Two ladder sections plug together: a steel bar on the lower one slides into your part, on the upper one's stile. Heights run from the stile's lower end, offsets from its inner face.

- Bar: 20 mm wide, from 0 to 176 mm up, its near face 4.5 mm off. The stile behind it is 12 mm off.
- Stop: meets your part at height 0, reaches to 1.5 mm off and carries up to 1,500 N.
- Sprung bolt: 12 mm, round nose, home at 186 mm, where the stile has a 14 mm hole. When your lower end first meets it, its tip is 1.4 mm off the stile.
- Stile: 5.1 mm rivet holes on centre, at 21 and 171 mm. Steel angles 9 mm high lie along both flanks, 29 mm apart, and are MIG-welded to them along their top edges before the riveting.

The bar must enter without aiming and carry 480 Nm sideways, 830 at proof. The bolt must hold against pulling out. Outdoors, 12,000 a year.

The bar slides in lengthwise and pushes sideways, so the part is a U-channel, 29 mm wide to fit between the angles. Inside it is 21 mm, which gives the bar 0.5 mm a side. The floor is 4 mm and the flanges rise 7 mm above it, 1 mm short of the other stile.

The bar's couple peaks at 6 × 480,000 / 166² = 105 N/mm. Acting 3.75 mm up a 4 mm flange, it gives 148 MPa, and 255 at proof. S355 allows 355; a 3 mm flange would pass that.

The mouth widens by 3.5 mm a side over 10 mm, to catch the bar, which leaves 166 mm to bear. A 30° ramp, 3.5 mm deep at the mouth, gets under the bolt's nose and lifts it. The bolt then drops into a 13 mm hole with 14.5 mm of steel above it. The rivets are countersunk, so that the bar slides over them.

It is sawn from cold-drawn section and machined in one set-up. It is zinc-plated only once the angles are welded on, as zinc under the torch gives off harmful fumes and makes the welds porous.

CAD program (FreeCAD, mm):

```python
"""Coupling channel. Square-cornered drawn section, along x from its mouth."""

from math import radians, tan

import FreeCAD as App
import Part
from FreeCAD import Vector

CHANNEL_W, CHANNEL_H, CHANNEL_L, CHANNEL_T = 29, 11, 207, 4
LOCK_AT = 186
LOCK_HOLE = 13
LEAD_W, LEAD_L = 3.5, 10  # the flanges' lead-in for the bar
RAMP_H, RAMP_ANGLE, RAMP_W, RAMP_OUT = 3.5, 30, 11, 1  # lifts the bolt's nose; the ramp's slot is centred RAMP_OUT outside the mouth
RAMP_L = RAMP_H / tan(radians(RAMP_ANGLE))
RIVET_ROWS = 3
RIVET_FIRST = 21
RIVET_PITCH = 75
RIVET_D = 5
DRILLED_PLAY = 0.1
RIVET_HEAD = 2.1
SINK_ANGLE = 120
RIVET_HEIGHTS = [RIVET_FIRST + n * RIVET_PITCH for n in range(RIVET_ROWS)]
CHANNEL_RIVETS = [(0, RIVET_HEIGHTS[0]), (0, RIVET_HEIGHTS[-1])]  # through the floor, where the bar bears


def ramp_slot(diameter, z):
    r, y, x = diameter / 2, RAMP_W / 2, -RAMP_OUT
    return Part.Wire([
        Part.LineSegment(Vector(x + r, -y, z), Vector(x + r, y, z)).toShape(),
        Part.Arc(Vector(x + r, y, z), Vector(x, y + r, z), Vector(x - r, y, z)).toShape(),
        Part.LineSegment(Vector(x - r, y, z), Vector(x - r, -y, z)).toShape(),
        Part.Arc(Vector(x - r, -y, z), Vector(x, -y - r, z), Vector(x + r, -y, z)).toShape(),
    ])


clear = CHANNEL_W - 2 * CHANNEL_T

channel = Part.makeBox(CHANNEL_L, CHANNEL_W, CHANNEL_H, Vector(0, -CHANNEL_W / 2, 0))
channel = channel.cut(Part.makeBox(CHANNEL_L, clear, CHANNEL_H, Vector(0, -clear / 2, CHANNEL_T)))

lead_in = Part.Face(Part.makePolygon([
    Vector(0, -clear / 2 - LEAD_W, CHANNEL_T),
    Vector(LEAD_L, -clear / 2, CHANNEL_T),
    Vector(LEAD_L, clear / 2, CHANNEL_T),
    Vector(0, clear / 2 + LEAD_W, CHANNEL_T),
    Vector(0, -clear / 2 - LEAD_W, CHANNEL_T),
])).extrude(Vector(0, 0, CHANNEL_H))

ramp_top = 2 * (RAMP_L + RAMP_OUT)
ramp_bottom = ramp_top - 2 * CHANNEL_T / tan(radians(RAMP_ANGLE))
ramp = Part.makeLoft([ramp_slot(ramp_top, CHANNEL_T), ramp_slot(ramp_bottom, 0)], True, True)

result = channel.cut(lead_in).cut(ramp)
result = result.cut(Part.makeCylinder(LOCK_HOLE / 2, CHANNEL_T, Vector(LOCK_AT, 0, 0)))

sink_r = RIVET_HEAD * RIVET_D / 2
sink_depth = sink_r / tan(radians(SINK_ANGLE / 2))
for y, height in CHANNEL_RIVETS:
    result = result.cut(Part.makeCylinder((RIVET_D + DRILLED_PLAY) / 2, CHANNEL_T, Vector(height, y, 0)))
    result = result.cut(Part.makeCone(sink_r, 0, sink_depth, Vector(height, y, CHANNEL_T), Vector(0, 0, -1)))

result = result.removeSplitter()
Part.show(result)
```
